Please design the inner half of a mower's drive wheel. It joins a metal hub to a rubber tyre and is closed outside by a disc. Each mower has two, so 24,000 a year. z runs outward along the axle from the tyre's middle, in mm.

- Hub: hexagon 19 across flats from z=−19 to −1, then a round nose of 10 to z=2.4.
- Wheel washer: 15 across, screwed against the nose's end at z=2.4.
- Tyre: bore radius 92.9 unstretched, 40 wide. Its inward bead, 4 thick about z=0, reaches radius 87 and has 9.4 holes at the four outer post positions.
- Disc: edge wall, radius 94.8, starts at z=1.8. Its seven posts end at z=−2, cored for 4.2 screws: four, 7.6 across at their ends, at radius 88.5 from 50.6°, three at radius 52 from 60°, evenly spaced.
- The motor housing's nose, radius 12.7, ends at z=−19.6.

The wheel stalls at 5 N m and carries half of a 9.5 kg mower, in wet grass.

Torque passes from hub to rim through the hexagon. At 5 N m each of its six faces presses with about 255 N on half its width, or 3 MPa, which glass-filled polypropylene carries. The rim is moulded straight over the hub, so there is no play to wear. The plastic round the hexagon is 3.2 to 3.5 mm thick and closes over its shoulder beside the nose, so the hub can't pull out outward. The other way the wheel washer holds: it reaches 2.5 mm past the nose, over plastic that ends level with it, so the rim can't slide off the hub.

A 3 mm web at the back and six ribs tie the hub to the edge. The back is flat at z=−19, because the motor housing is only 0.6 mm away.

The outer wall has a radius of 95, so the tyre is stretched onto it by 2 %. The wall ends at z=−1.8 and squeezes the 4 mm bead to 3.6 against the disc.

Seven posts meet the disc's posts at z=−2. The screws therefore clamp plastic on plastic, and the rubber's squeeze stays fixed. Their 4.5 mm holes run through from the back.

The disc's four outer posts reach radius 92.3, but the rim's wall begins at 92.1 and stands 0.2 mm higher than the rim's posts, so at full height it would catch them on its inner edge first. The wall is therefore cut down to z=−2 within a 9 mm circle round each outer post, which clears the disc's posts by 0.7 mm; the bead has its holes there, so it loses no grip.

The part in build123d (millimetres):

```python
"""Rim. The wheel's black inner half, moulded over its hub."""

import math
from build123d import *

WALL = 3
DRAFT = 1
RIM_R = 95
DISC_HOLES = 32
RIM_Z0 = -19
BEAD = 4
WHEEL_SCREWS = [(88.5, 4, 45 + 180 / DISC_HOLES), (52, 3, 60)]  # radius, count, first angle
HUB_AF = 19
HUB_L = 18
HUB_NOSE = (10, 3.4)


def tan(angle):
    return math.tan(math.radians(angle))


def polar(radius, angle, centre=(0, 0)):
    return centre[0] + radius * math.cos(math.radians(angle)), centre[1] + radius * math.sin(math.radians(angle))


def rectangle(u0, u1, v0, v1, radius=0):
    return [(u0, v0, radius), (u1, v0, radius), (u1, v1, radius), (u0, v1, radius)]


def outline_edges(corners, inset=0.0, z=0.0):
    """Lines and arcs through corners (u, v) or (u, v, radius), moved inward by inset."""
    points = [Vector(c[0], c[1], z) for c in corners]
    sense = math.copysign(1, sum(a.cross(b).Z for a, b in zip(points, points[1:] + points[:1])))
    arcs = []
    for k, point in enumerate(points):
        a, b = (point - points[k - 1]).normalized(), (points[(k + 1) % len(points)] - point).normalized()
        point += Vector(-a.Y - b.Y, a.X + b.X) * (sense * inset / (1 + a.dot(b)))
        if len(corners[k]) < 3 or not corners[k][2]:
            arcs.append((point, None, point))
            continue
        radius = max(corners[k][2] - inset * sense * math.copysign(1, a.cross(b).Z), 0.4)
        half = math.radians(a.get_angle(b)) / 2
        reach, rise = radius * math.tan(half), radius / math.cos(half) - radius
        arcs.append((point - a * reach, point + (b - a).normalized() * rise, point + b * reach))
    edges = []
    for (start, middle, end), following in zip(arcs, arcs[1:] + arcs[:1]):
        if middle is not None:
            edges.append(Edge.make_three_point_arc(start, middle, end))
        edges.append(Edge.make_line(end, following[0]))
    return edges


def outline(corners, inset=0.0, z=0.0):
    return Wire(outline_edges(corners, inset, z))


def drafted(corners, start, end, draft=DRAFT, plane=Plane.XY, inset=0.0):
    """An extrusion along the plane's normal that has its size at start and narrows toward end."""
    if not draft:
        return Solid.extrude(plane * Face(outline(corners, inset, start)), plane.z_dir * (end - start))
    near, far = (outline_edges(corners, inset + abs(z - start) * tan(draft), z) for z in (start, end))
    faces = [Face(Wire(near)), Face(Wire(far))]
    for a, b in zip(near, far):
        if a.geom_type == GeomType.LINE:
            faces.append(Face(Wire.make_polygon([a @ 0, a @ 1, b @ 1, b @ 0])))
        elif (a.arc_center - b.arc_center).length - abs(end - start) < 1e-9:
            axis = Axis(a.arc_center, (a @ 0 - a.arc_center).cross(a % 0))
            faces.append(Face.revolve(Edge.make_line(a @ 0, b @ 0), math.degrees(a.length / a.radius), axis))
        else:
            faces.append(Face.make_surface_from_curves(a, b))
    return plane * Solid(Shell(faces)).fix()


def peg(d, start, end, at=(0, 0), draft=DRAFT, plane=Plane.XY):
    """A round boss or hole that has its diameter at start and narrows toward end."""
    base = Plane(plane.from_local_coords((*at, start)), x_dir=plane.x_dir, z_dir=plane.z_dir * math.copysign(1, end - start))
    length = abs(end - start)
    return Solid.make_cone(d / 2, d / 2 - length * tan(draft), length, base) if draft else Solid.make_cylinder(d / 2, length, base)


def profile(corners, plane=Plane.XZ):
    """A sketch of corners (radius, height) to revolve, or (u, v) to extrude."""
    return plane * Face(outline(corners))


def ring_of(shape, count, first=0):
    return [shape.rotate(Axis.Z, first + k * 360 / count) for k in range(count)]


def on_circle(d, count, first=0, centre=(0, 0)):
    return [polar(d / 2, first + k * 360 / count, centre) for k in range(count)]


def wheel_screws(ring):
    radius, count, first = WHEEL_SCREWS[ring]
    return on_circle(2 * radius, count, first)


def hexagon(across_flats):
    return on_circle(across_flats / math.cos(math.pi / 6), 6)


def hub_outside():
    """The wheel hub's hexagon and nose."""
    return drafted([(x, y, 1) for x, y in hexagon(HUB_AF)], 0, HUB_L, 0) + peg(HUB_NOSE[0], HUB_L, HUB_L + HUB_NOSE[1], draft=0)


web, top, hub_end = RIM_Z0 + WALL, -BEAD / 2 + 0.2, RIM_Z0 + HUB_L
with BuildPart() as rim:
    revolve(profile([(0, RIM_Z0), (RIM_R, RIM_Z0), (RIM_R - 0.2, top), (RIM_R - 2.9, top), (RIM_R - 3.2, web, 1), (0, web)]), Axis.Z)
    add(drafted(hexagon(HUB_AF + 7), web - 1, hub_end + HUB_NOSE[1]))
    add(ring_of(drafted(rectangle(11, RIM_R - 2, -1.1, 1.1), web - 1, top - 3, 0.5), 6, 30))
    add([peg(9, web - 1, -BEAD / 2, at) for at in wheel_screws(0) + wheel_screws(1)])
    add([peg(9, -BEAD / 2, 0, at, -DRAFT) for at in wheel_screws(0)], mode=Mode.SUBTRACT)  # lowers the wall where the disc's outer posts overlap it
    add([peg(4.5, RIM_Z0, 0, at, -0.5) for at in wheel_screws(0) + wheel_screws(1)], mode=Mode.SUBTRACT)
    add(Pos(0, 0, RIM_Z0) * hub_outside(), mode=Mode.SUBTRACT)

result = rim.part
```
